Join two load-break switches inside an oil-filled tank, so that 200 A can loop through the transformer. The terminals are M10 bolts in flat copper contacts whose faces lie in one plane. Seen from the front, with the lower bolt as datum, the upper one is 41 mm to the right and 165 mm up.

Three things lie near the path. With the lower switch open, the nearest corner of its blade stands 34 mm right and 43 mm up, in the same plane, and may be at 7,620 V against your part. The switch's own open gap is about 21 mm, and yours must not be the shorter one. The earthed tank wall is 69 mm to the left; leave at least 38 mm of oil to it. And as either switch turns, the end of its blade passes 14.8 mm to the right of its bolt, again in the same plane; it must not touch your part.

The upper bolt also takes a small cable lug. We build 1,000 transformers a year, with one of these in each.

The terminals lie in one plane, so a flat bar joins them without a bend. It is laser cut from 3 mm ETP copper, which at 1,000 a year needs no die.

The bar is 25 mm wide: 200/(25 × 3) = 2.7 A/mm². Beside the 11 mm bolt holes 42 mm² remain, or 4.8 A/mm², but only for a few millimetres and under oil. The bar can't be much wider at the bolts: its edge lies 12.5 mm from them, which leaves 2.3 mm to the swinging blades.

The path decides the shape. A straight bar would pass about 10 mm from the open blade, half the switch's own gap, and an arc could strike there first. So the bar has a knee, 7 mm left of the lower bolt and 65 mm up, which leaves about 26 mm to the blade. To the tank wall some 50 mm of oil remain.

The knee's middle line is rounded to 25 mm and the ends to 12.5 mm, so the outline has no sharp corners at high voltage.

The model, in build123d:

```python
"""Loop link. Joins the load sides of both switches and carries the 200 A of the loop; its knee keeps it away from the open blades.
The origin is the lower bolt, that of switch A, at the contact's face. Seen from the front, x runs to the right, y down and z away into the tank."""

from build123d import *

SWITCHES_AT = (-349, 375), (-308, 540)  # A, B
TERMINAL_D = 10
LINK_W, LINK_T, LINK_KNEE = 25, 3, (-7, -65)
CLEAR = {4: 4.5, 5: 5.5, 6: 6.6, 8: 9, 10: 11, 12: 14}
UP = (0, 0, 1)

(ax, az), (bx, bz) = SWITCHES_AT
near, far = (0, 0), (bx - ax, az - bz)
with BuildPart() as link:
    with BuildSketch():
        with BuildLine():
            FilletPolyline(near, LINK_KNEE, far, radius=LINK_W)
            offset(amount=LINK_W / 2)
        make_face()
        with Locations(near, far):
            Circle(CLEAR[TERMINAL_D] / 2, mode=Mode.SUBTRACT)
    extrude(amount=LINK_T, dir=UP)

result = link.part
```
